- Drives a robot's moulded nylon wheel from a motor pinion.
- Datum: the end faces of three bosses on the wheel; distances run from there toward the motor.
- Bosses: 6.4 mm across with 2.3 mm pilot holes, 120° apart on a 45 mm circle. That circle may come out a few tenths large or small.
- Through the middle passes the wheel's hub, 17 mm across, with a bush flange of 18 mm at its end.
- Pinion: steel, 20 teeth, module 1.25, 20° pressure angle, from 5.5 to 14.5 mm; centre distance 42.5 mm.
- A fixed steel bracket stands at 17 mm. Two things on it face the gear: the end of a 12 mm cross tube, 23.5 mm from the axle's centre, stands out to 15 mm, and a motor screw's head, 28.7 mm from that centre, to 15.4 mm.
- Torque 1.5 N m for long, 2 N m at peak, both ways, at 80 rpm.
- Dusty and damp under a mudguard; nobody greases it.
- Quantity: 4,000 a year.

Centre distance and pinion fix 48 teeth: 2 x 42.5/1.25 - 20. At peak the teeth carry 2 N m/0.030 m = 67 N. On an 8 mm face that is about 17 N/mm² at the root, which suits moulded acetal, and acetal runs dry against steel. The 8 mm face lies within the pinion's 9 and stays 3 mm off the bracket, but only 1 mm off the end of its cross tube, so it can't grow that way.

The two mouldings shrink differently, so a plain spigot or three round sockets could bind or sit off centre. Instead three sockets reach back to the wheel, and each takes its boss 2 mm deep in a radial slot with 0.6 mm of extra length. The slots' flanks centre the gear and carry the torque. The 18.5 bore only clears the bush's flange.

The body is cored out from the motor side to a 2.5 mm web, with a thin rim under the teeth. Screw heads lie sunk in the sockets, on 2.5 mm floors.

CAD program (CadQuery, mm):

```python
"""Wheel gear. Z runs along the axle, away from the motor; the end faces of the wheel's bosses lie at z = 143.5."""

import math
import cadquery as cq

FLOOR = 2.5
SMALL = 2.9
MODULE = 1.25
GEAR_TEETH = 48
MOTOR_E = 20
BRACKET_IN = 123.5
GEAR_SEAT, GEAR_W, GEAR_PCD = 143.5, 8, 45
MESH_AT = BRACKET_IN + MOTOR_E / 2  # the teeth mesh at the middle of the motor's shaft, where its side load is rated; the pinion's hub points outward
GEAR_AT = MESH_AT - GEAR_W / 2
GEAR_SLOT, GEAR_BORE = 0.6, 18.5  # the flanks of three radial slots centre the gear, however it and the wheel shrink; its bore clears the hub and the bush's flange
HUB_D = 17


def slope(degrees):
    return math.tan(math.radians(degrees))


def polar(r, degrees):
    return r * math.cos(math.radians(degrees)), r * math.sin(math.radians(degrees))


def post(x, y, z0, z1, d, draft=0.5):
    """A round post, d across at z0, that thickens toward z1."""
    high, start, along = abs(z1 - z0), cq.Vector(x, y, z0), cq.Vector(0, 0, z1 - z0)
    if draft:
        return cq.Solid.makeCone(d / 2, d / 2 + high * slope(draft), high, start, along)
    return cq.Solid.makeCylinder(d / 2, high, start, along)


def teeth(plane, count, backlash):
    """The outline of a spur gear, 20 degree involute, with a tooth on +x."""
    pitch = MODULE * count / 2
    base, root, tip = pitch * math.cos(math.radians(20)), pitch - 1.25 * MODULE, pitch + MODULE
    involute = lambda r: math.degrees(math.tan(a := math.acos(min(base / r, 1))) - a)
    half = lambda r: 90 / count - math.degrees(backlash / 2 / pitch) + involute(pitch) - involute(r)
    radii = [root + (tip - root) * k / 4 for k in range(5)]
    outline = plane
    for k in range(count):
        rising, falling, following = ([polar(r, (k + n) * 360 / count + s * half(r)) for r in radii] for n, s in ((0, -1), (0, 1), (1, -1)))
        outline = outline.spline(rising).lineTo(*falling[-1]).spline(falling[::-1]).lineTo(*following[0])
    return outline.close()


GEAR_SCREW_AT = 60
GEAR_SCREWS = [polar(GEAR_PCD / 2, GEAR_SCREW_AT + 120 * k) for k in range(3)]

back = GEAR_AT + GEAR_W
gear = teeth(cq.Workplane("XY", origin=(0, 0, GEAR_AT)), GEAR_TEETH, 0.2).extrude(GEAR_W)

core = cq.Workplane("XY", origin=(0, 0, GEAR_AT)).circle(HUB_D / 2 + 2.5).extrude(GEAR_W - FLOOR, taper=-1)
pocket = (
    cq.Workplane("XY", origin=(0, 0, GEAR_AT))
    .circle(GEAR_PCD / 2 + 3.6)
    .extrude(GEAR_W - FLOOR, taper=1)
    .cut(core)
)
gear = gear.cut(pocket)

for x, y in GEAR_SCREWS:
    gear = gear.union(cq.Workplane(obj=post(x, y, GEAR_SEAT + 2, back, 2 * SMALL + 4.2, 2)))  # sockets that drive the wheel's bosses

slot_h = 2.2 * SMALL + 0.1
slots = (
    cq.Workplane("XY", origin=(0, 0, GEAR_SEAT))
    .polarArray(GEAR_PCD / 2, GEAR_SCREW_AT, 360, len(GEAR_SCREWS))
    .slot2D(GEAR_SLOT + slot_h, slot_h)
    .extrude(2, taper=-0.5)
)
gear = gear.cut(slots)

for x, y in GEAR_SCREWS:
    gear = gear.cut(cq.Workplane(obj=post(x, y, GEAR_SEAT - FLOOR, back - FLOOR, 2 * SMALL + 0.4)))  # the screws' heads lie sunk in them
    gear = gear.cut(cq.Workplane(obj=post(x, y, GEAR_SEAT - FLOOR, GEAR_SEAT, SMALL + 0.4, 0)))
gear = gear.cut(cq.Workplane(obj=post(0, 0, back, GEAR_AT, GEAR_BORE)))

result = gear
```
